- Holds a gripper's centring lever at its working height above the beam.
- Heights are from the seat in the beam, a milled recess 36 mm across.
- Pivot: a shoulder screw, 11.96 mm in diameter; its head's underside is at 45.
- Lever: 14 mm thick and 30 wide, turning 46° each way under that head. It needs about 0.5 mm of end play.
- The pivot takes the side loads. This piece bears only the lever's weight and jolts, under 50 N along the axis.
- Coolant mist and chips, little grease.
- Required: 800 each year.

Only the length matters closely. The screw leaves 45 mm under its head, and the lever takes 14. A bush of 30.46 mm leaves 0.54 mm of end play, enough to turn freely without letting the lever tilt much.

The bore is 12.2 mm, an easy slip over the screw's shoulder, since the bush carries no side load and may float. The outside is 28 mm. That stays within the lever's 30 mm width, gives it a broad ring to rest on, and drops into the 36 mm recess with 4 mm to spare all round.

It is turned and parted from C45 bar, with small chamfers so that no burr lifts it off its seat. Zinc keeps the coolant off. At under 50 N over several square centimetres, the end face needs no hardening and no separate thrust washer.

The model, in CadQuery:

```python
"""Lever bush, z up. z = 0 is the underside of the pivot screw's head; the seat in the beam is at z = -45."""

import cadquery as cq

SLIP = 0.04
LEVER = dict(thick=14, bush=12.2, drop=0.5, seat=-45)  # ground on both faces, so that it keeps its end play

edge = 0.5
z0 = LEVER["seat"]
z1 = -LEVER["thick"] - LEVER["drop"] - SLIP

bush = (
    cq.Workplane("XY", origin=(0, 0, z0))
    .circle(28 / 2)
    .circle(LEVER["bush"] / 2)
    .extrude(z1 - z0)
    .edges("%CIRCLE")
    .chamfer(edge)
)

result = bush
```
